Between the lower shell and the cover of a small folding quadcopter sits this part, which closes the arm pivots, stops the arms, carries the circuit board and retains the battery. With the datum on the ground midway between the pivots and y to the rear, it joins the shell at z 16.2 and the cover at z 22; 3.6 mm posts at x ±17.8, y ±19.5 end at z 19.8 and take 1.4 mm screws, and the arms on them, 5.2 mm wide with tops at z 19.2, swing from 24° (front) or 30° (rear) past straight out to 86° inward, striking their open stops with up to 20 N. The board, 18 x 42 x 0.6 mm, lies at z 20.2 with holes at (±6, -7.5) and (±6, 8.5), the cover's screws rise at (±5.5, 24), and the battery, 20 mm wide, slides in below with its top at z 16.0, its long upper edges bevelled 2.2 mm, and a 0.9 mm ridge ending at y 20.3. The part also holds down the camera's flange (top at z 16.2, y -21.75 to -20.7), gives the cover's two snap hooks their ledges at x ±10.1, y -13, lets the battery plug, 7.4 mm wide, down to its place at y -11.5 to -6.7, and clears the blocks of the shell's arm detents, which rise to z 19.3 at x ±12.1 to ±14.8, y ±10.7 to ±12.5; 200,000 a year.

The arms must not be clamped, so each pivot boss seats on its post at z 19.8 while its thrust face stops at z 19.3, 0.1 mm above the arm. The screw's head sinks into a well in the boss.

I mould it in ABS with 0.95 mm walls, and 1.25 mm in the band round the arms' windows. The sides of each arm's window are its stops. Alone, even that band would bend under 20 N, so a cheek in the hollow lug ties the open stop to the boss just above the arm.

The battery needs no separate catch: a tongue 1.3 mm thick, tapering from 11 to 4.4 mm wide, drops behind the ridge. It lifts 0.8 mm as the ridge passes. A rib stiffens the bar that carries it. Two keys at the mouth match the battery's bevels and stop it when it is upside down.

Two pillars take the board's screws and two pegs locate it. Ribs under both ends support it where plugs are pressed in.

The model, in build123d:

```python
"""Frame."""

import math
from functools import cache
from build123d import *

WALL = 0.95  # cover and frame
DRAFT = 1.0
PLAY = 0.1  # a side, between mouldings
SEAM = 16.2
RIM = 22.0
DECK = SEAM + WALL
BODY_FRONT, BAY_MOUTH = -31.9, 27.4
STATIONS = [(-34, 9.4, 23.2, 0.5), (-27, 11.2, 25.3, 0.8), (-20, 12.4, 26.7, 1.0), (-11, 13.1, 27.8, 1.2),
            (0, 13.4, 28.4, 1.3), (12, 13.2, 28.5, 1.3), (22, 12.6, 28.1, 1.3), (33, 11.4, 26.8, 1.3)]
OVERHANG = 0.15  # of the cover over the frame, at the seam
WINDOW_X = 9.9
WINDOW_Y = -13.0
COVER_SCREWS = [(-5.5, 24.0), (5.5, 24.0)]
COVER_BOSS_Z = RIM - 0.5
PILOT_D = 1.1
CLEAR_D = 1.6
HEAD_ROOM_D = 3.2
BOSS_D = 3.2
PIVOT_X, PIVOT_Y = 17.8, 19.5
FOLDED = 86
OPEN_FRONT, OPEN_REAR = -24, -30  # they bring the middle of the rotors back toward the centre of mass
LUG_R = 4.9
LUG_TOP = 21.9
LUG_ROOT = 8.7
LUG_END_WALL, LUG_MID_WALL = 12, 40  # how far the two walls splay toward the body
LUG_DOME = 2.2
LUG_SILL = 14.5
LUG_STEP, LUG_LEDGE = 0.3, 19.6  # the dome stands back from the band below it
BLEND_FROM, BLEND_R, BLEND_TURN = 2.0, 4.0, 60  # where the end wall sweeps into the flank
POST_D = 3.6
POST_TOP = 19.8
END_PLAY = 0.1
CHEEK_AT, CHEEK_SIZE = (0.8, -3.4), (5.6, 3.0)  # in the lug: above the arm, it ties the open stop to the pivot's boss
PIVOT_SEAT = POST_TOP + WALL
(LEAF_X, LEAF_ROOT), (LEAF_TIP_X, LEAF_TIP) = (-3.0, 7.0), (-3.5, -1.7)  # x and y in the lug
LEAF_H = 3.0
LEAF_Z = SEAM + PLAY
LEAF_BLOCK = [(LEAF_X, LEAF_ROOT), (LEAF_X, 7.4), (-4.7, 8.8), (-5.7, 8.8), (-5.7, LEAF_ROOT)]
ARM_W = 5.2
ARM_H = 3.0
ARM_TOP = SEAM + ARM_H
EYE_BORE, EYE_D = POST_D + 2 * PLAY, 6.6
RIB_T = 1.1
BARS = [(BODY_FRONT, -29.0), (-20.7, -19.0), (-9.2, -4.4), (5.4, 10.2), (22.9, BAY_MOUTH)]
LEDGE_L, BAR_RIB_H = 4.4, 1.9
SHELF_W, SHELF_FRONT = 16.0, -22.3  # over the camera's flange
REST_Y, FRONT_REST_X, REAR_REST_X = 20.0, (2.2, 7.4), 6.9  # ribs under both ends of the board, where its plugs are pressed in
LATCH_ROOT_W, LATCH_W, LATCH_T, LATCH_ROOT, LATCH_TIP = 11.0, 4.4, 1.3, BARS[3][1], 21.1
LATCH_H = 0.9
LATCH_HOLD = 50
LATCH_CREST = 0.5
LATCH_Y = 20.3
LATCH_PRELOAD = 0.05
PACK_L = 38.0
CASE_W = 20.0
CASE_TOP = SEAM - 0.2
CAP_FRONT = BAY_MOUTH
CAP_L = 4.0
PACK_FRONT = CAP_FRONT + CAP_L - PACK_L
LATCH_Z = CASE_TOP + LATCH_H + PLAY  # the tongue's underside
KEY_BEVEL = 2.2  # on the lid's long edges: only they pass the two keys in the bay's mouth
SHROUD_FACE, PLUG_L = (6.0, 4.0, 1.2), 4.8
CONNECTOR_RIM = 0.7
PLUG_MOUTH = PACK_FRONT - PLAY
BOARD_T = 0.6
BOARD_Z = 20.2
BOARD_SCREWS, BOARD_PEGS, PEG_D = [(-6.0, -7.5), (6.0, 8.5)], [(6.0, -7.5), (-6.0, 8.5)], 1.2
ON_BASE = (Align.CENTER, Align.CENTER, Align.MIN)
UP, DOWN = (0, 0, 1), (0, 0, -1)
CORNERS = {"front left": (1, -1), "front right": (-1, -1), "rear left": (1, 1), "rear right": (-1, 1)}
LEFT = ("front left", "rear left")


def tan(angle):
    return math.tan(math.radians(angle))


def polar(radius, angle):
    return Vector(radius * math.cos(math.radians(angle)), radius * math.sin(math.radians(angle)))


def pivot(corner):
    side, end = CORNERS[corner]
    return side * PIVOT_X, end * PIVOT_Y


def heading(corner, fold):
    """The direction of a corner's arm about z, from +x, at that angle of fold."""
    side, end = CORNERS[corner]
    return -end * fold if side > 0 else 180 + end * fold


def opened(corner):
    return OPEN_FRONT if "front" in corner else OPEN_REAR


def in_lug(corner, x, y):
    """A place in a corner's lug, from its pivot: x outward, y toward the middle of the body."""
    side, end = CORNERS[corner]
    return side * (PIVOT_X + x), end * (PIVOT_Y - y)


def level(z):
    return Plane.XY.offset(z)


def plan(z, inset):
    """The body's outline from above, longer than the body."""
    with BuildSketch(level(z)) as outline:
        with BuildLine():
            left = Spline([(half - inset, y) for y, half, *_ in STATIONS])
            right = Spline([(inset - half, y) for y, half, *_ in STATIONS])
            Line(left @ 0, right @ 0)
            Line(left @ 1, right @ 1)
        make_face()
    return outline.sketch


def flanks(z0, z1, inset, lean):
    """The space between the side walls: inset at the seam, and leaning in upward by that angle."""
    with BuildPart() as space:
        loft([plan(z, OVERHANG + inset + (z - SEAM) * tan(lean)) for z in (z0, z1)], ruled=True)
    return space.part


def span(front, back, height, lean):
    """The space between two drafted end faces, from the seam up or down."""
    with BuildPart() as space:
        with BuildSketch(level(SEAM)):
            with Locations((0, (front + back) / 2)):
                Rectangle(2 * PIVOT_X, back - front)
        extrude(amount=height, taper=lean)
    return space.part


def lug_outline(inset):
    """The front left lug at the seam: round at the pivot, with two walls that splay toward the body."""
    radius = LUG_R - inset
    with BuildSketch(Plane((PIVOT_X, -PIVOT_Y, SEAM))) as outline:
        with BuildLine():
            a, b = polar(radius, -90 - LUG_END_WALL), polar(radius, 90 - LUG_MID_WALL)
            centre = polar(LUG_R + BLEND_R, -90 - LUG_END_WALL) + polar(BLEND_FROM, 180 - LUG_END_WALL)
            blend = CenterArc(centre, BLEND_R + LUG_R - radius, 90 - LUG_END_WALL, BLEND_TURN)
            c = blend @ 1
            Line(blend @ 0, a)
            ThreePointArc(a, (radius, 0), b)
            Polyline(b, (-LUG_ROOT, b.Y + (LUG_ROOT + b.X) * tan(LUG_MID_WALL)), (-LUG_ROOT, c.Y - (LUG_ROOT + c.X) * tan(BLEND_TURN - LUG_END_WALL)), c)
        make_face()
    return outline.sketch


@cache
def lugs(height, edge, inset, step=0):
    """The four lugs as solids, from the seam up or down to that level. step: their sides stand back so far."""
    with BuildPart() as solid:
        way, last = (UP, -1) if height > SEAM else (DOWN, 0)
        extrude(lug_outline(inset + step), abs(height - SEAM) - inset, dir=way)
        draft(solid.faces().sort_by(Axis.Z)[1:-1].sort_by(Axis.X)[1:], Plane((0, 0, SEAM), z_dir=way), DRAFT)
        rim = solid.edges().group_by(Axis.Z)[last]
        fillet(rim.sort_by(Axis.X)[1:], edge - inset)
        mirror(about=Plane.XZ)
        mirror(about=Plane.YZ)
    return solid.part


@cache
def swing_room():
    """What the four arms sweep in their lugs. Its two sides are their stops."""
    with BuildPart() as room:
        for corner in LEFT:
            first, last = (heading(corner, fold) for fold in (opened(corner), FOLDED))
            middle = (first + last) / 2
            apex = polar(-ARM_W / 2 / math.sin(math.radians(abs(last - first) / 2)), middle)
            with BuildSketch(Plane((*pivot(corner), LUG_SILL))):
                Polygon(*(apex + polar(reach, angle) for reach, angle in ((0, 0), (11, min(first, last)), (13, middle), (11, max(first, last)))), align=None)
            extrude(amount=ARM_TOP + END_PLAY - LUG_SILL)
        mirror(about=Plane.YZ)
    return room.part


def key_corner(inset):
    """What the bevel takes from the lid's left edge, in section."""
    reach = KEY_BEVEL + inset * math.sqrt(2)
    with BuildSketch() as corner:
        with Locations((CASE_W / 2, CASE_TOP)):
            Polygon((-reach - 1, 1), (1, -reach - 1), (1, 1), align=None)
    return corner.sketch


def hook_face(z):
    """The x of a cover hook's outer face at that height."""
    return WINDOW_X + (RIM + 4 - z) * tan(DRAFT)


def lug_pockets(inset):
    """The hollows of the upper lugs, outside the frame's side walls."""
    with BuildPart() as pockets:
        add(lugs(LUG_TOP, LUG_DOME, inset, LUG_STEP))
        add(flanks(SEAM - 1, RIM, WALL - inset + PLAY, -DRAFT), mode=Mode.SUBTRACT)
    return pockets.part


@cache
def block_seats():
    """The notches in the frame's side walls that take the root blocks of the detents."""
    with BuildPart() as seats:
        with BuildSketch(level(SEAM)):
            for corner in LEFT:
                Polygon(*[in_lug(corner, x - 0.5 * (x < -5), y) for x, y in LEAF_BLOCK], align=None)
            offset(amount=1.5 * PLAY, kind=Kind.INTERSECTION)
        extrude(amount=LEAF_Z + LEAF_H + PLAY - SEAM, taper=DRAFT * 0.6)
        mirror(about=Plane.YZ)
    return seats.part


@cache
def ridge_way():
    """The way of the lid's ridge through the frame's last bar and rear wall."""
    with BuildPart() as way:
        with Locations((0, LATCH_TIP, SEAM)):
            Box(LATCH_W + 8 * PLAY, BAY_MOUTH + 1 - LATCH_TIP, DECK + PLAY - SEAM, align=(Align.CENTER, Align.MIN, Align.MIN))
    return way.part


@cache
def make_frame():
    pivots = [pivot(corner) for corner in CORNERS]
    with BuildPart() as frame:
        add(flanks(SEAM, RIM, 0, DRAFT * 0.6))
        add(span(BODY_FRONT, BAY_MOUTH, RIM - SEAM, DRAFT * 0.6), mode=Mode.INTERSECT)
        add(lugs(LUG_TOP, LUG_DOME, 0, LUG_STEP))
        add(lugs(LUG_LEDGE, LUG_STEP / 2, 0))
        add(lug_pockets(WALL), mode=Mode.SUBTRACT)
        with BuildPart():
            with Locations(*[(*in_lug(corner, *CHEEK_AT), SEAM) for corner in CORNERS]):
                Box(*CHEEK_SIZE, LUG_TOP - SEAM, align=ON_BASE)
            add(lug_pockets(WALL / 2), mode=Mode.INTERSECT)
            with Locations(*[(x, y, SEAM) for x, y in pivots]):
                Cone(EYE_D / 2 + 2.5 * PLAY, EYE_D / 2 + 2 * PLAY, ARM_TOP + END_PLAY - SEAM, align=ON_BASE, mode=Mode.SUBTRACT)
        add(swing_room(), mode=Mode.SUBTRACT)
        # The room inside, less the deck's bars and the ledges for the cover's hooks
        with BuildPart(mode=Mode.SUBTRACT):
            add(flanks(SEAM, RIM, WALL + 0.12, -DRAFT * 0.6))
            add(span(BODY_FRONT + WALL + 0.12, BAY_MOUTH - WALL - 0.12, RIM - SEAM, -DRAFT * 0.6), mode=Mode.INTERSECT)
            with BuildSketch(level(SEAM)):
                for front, back in BARS:
                    with Locations((0, (front + back) / 2)):
                        Rectangle(2 * PIVOT_X, back - front)
                with Locations(*[(side * (hook_face(SEAM) + PLAY + 2), WINDOW_Y) for side in (-1, 1)]):
                    Rectangle(4, LEDGE_L)
                with Locations((0, SHELF_FRONT)):
                    Rectangle(SHELF_W, BARS[1][1] - SHELF_FRONT, align=(Align.CENTER, Align.MIN))
                # The battery plug goes down through this notch
                with Locations((0, PLUG_MOUTH + 3 * PLAY)):
                    Rectangle(SHROUD_FACE[0] + 2 * CONNECTOR_RIM + 6 * PLAY, PLUG_L, align=(Align.CENTER, Align.MAX), mode=Mode.SUBTRACT)
            extrude(amount=WALL, mode=Mode.SUBTRACT)
        add(block_seats(), mode=Mode.SUBTRACT)
        add(ridge_way(), mode=Mode.SUBTRACT)
        # Pivot bosses: a thrust face over the eye, a shallow pilot for the post and a well for the screw's head
        with Locations(*[(x, y, ARM_TOP + END_PLAY) for x, y in pivots]):
            Cylinder(EYE_D / 2 - 0.3, LUG_TOP - ARM_TOP - END_PLAY - 0.7, align=ON_BASE)
            Cylinder(EYE_BORE / 2, POST_TOP - ARM_TOP - END_PLAY, align=ON_BASE, mode=Mode.SUBTRACT)
        with Locations(*[(x, y, LUG_TOP) for x, y in pivots]):
            CounterBoreHole(CLEAR_D / 2, HEAD_ROOM_D / 2, LUG_TOP - PIVOT_SEAT, 3)
        # A rib stiffens the bar that carries the latch and two of the board's supports
        with BuildPart():
            with BuildSketch(Plane((0, BARS[3][1] - RIB_T / 2 - 0.05, DECK + BAR_RIB_H))):
                Rectangle(2 * PIVOT_X, RIB_T)
            extrude(amount=-BAR_RIB_H, taper=-DRAFT)
            add(flanks(SEAM, RIM, WALL / 2, 0), mode=Mode.INTERSECT)
        # Pillars and pegs of the flight board
        with BuildSketch(level(BOARD_Z)):
            with Locations(*BOARD_SCREWS):
                Circle(BOSS_D / 2)
            with Locations(*BOARD_PEGS):
                Circle(BOSS_D / 2 - 0.4)
        extrude(amount=DECK - BOARD_Z, taper=-DRAFT)
        with Locations(*[(x, y, BOARD_Z) for x, y in BOARD_PEGS]):
            Cone(PEG_D / 2, PEG_D / 2 - 0.1, BOARD_T + 0.3, align=ON_BASE)
        with Locations(*[(x, y, BOARD_Z) for x, y in BOARD_SCREWS]):
            CounterSinkHole(PILOT_D / 2, CLEAR_D / 2 - 0.1, BOARD_Z - SEAM)
        # Rests under the board's ends: the front ones bear on the camera's flange, the rear ones on the hollow pillars
        with BuildSketch(level(BOARD_Z)):
            for side in (-1, 1):
                with Locations((side * sum(FRONT_REST_X) / 2, -REST_Y)):
                    Rectangle(FRONT_REST_X[1] - FRONT_REST_X[0], RIB_T, align=(Align.CENTER, Align.MAX))
                with Locations((side * REAR_REST_X, REST_Y)):
                    Rectangle(RIB_T, BARS[-1][0] - REST_Y, align=(Align.CENTER, Align.MIN))
        extrude(amount=SEAM - BOARD_Z, taper=-DRAFT * 0.6)
        # Hollow pillars for the cover's screws, which go in from below
        with BuildSketch(level(RIM)):
            with Locations(*COVER_SCREWS):
                Circle(HEAD_ROOM_D / 2 + WALL + 0.1)
        extrude(amount=SEAM - RIM, taper=-DRAFT)
        with Locations(*[(x, y, RIM) for x, y in COVER_SCREWS]):
            CounterBoreHole(CLEAR_D / 2, BOSS_D / 2 + PLAY, RIM - COVER_BOSS_Z, 3)
        with BuildSketch(level(COVER_BOSS_Z - WALL)):
            with Locations(*COVER_SCREWS):
                Circle(HEAD_ROOM_D / 2)
        extrude(amount=-5, taper=-DRAFT, mode=Mode.SUBTRACT)
        # Battery latch: the tongue and its barb
        with BuildSketch(Plane((0, LATCH_ROOT - RIB_T / 2, LATCH_Z))):
            root, tip, length = LATCH_ROOT_W / 2, LATCH_W / 2, LATCH_TIP - LATCH_ROOT + RIB_T / 2
            Polygon((root, 0), (tip, length), (-tip, length), (-root, 0), align=None)
        extrude(amount=LATCH_T)
        with BuildSketch(Plane.YZ):
            with Locations((LATCH_Y - LATCH_PRELOAD, CASE_TOP)):
                top = LATCH_Z - CASE_TOP
                Polygon((-PLAY / tan(LATCH_HOLD), PLAY), (LATCH_CREST / 2, PLAY), (LATCH_TIP - LATCH_Y, top), (-top / tan(LATCH_HOLD), top), align=None)
        extrude(amount=LATCH_W / 2 - PLAY, both=True)
        # Two keys in the bay's mouth refuse a pack that is upside down
        with BuildPart():
            with BuildSketch(Plane.XZ.offset(-BAY_MOUTH)):
                add(key_corner(-1.5 * PLAY))
                with Locations((CASE_W / 2 + 0.6, SEAM)):
                    Rectangle(CASE_W / 2, KEY_BEVEL, align=Align.MAX, mode=Mode.INTERSECT)
                mirror(about=Plane.YZ)
            extrude(amount=RIB_T)
    return frame.part


result = make_frame()
```
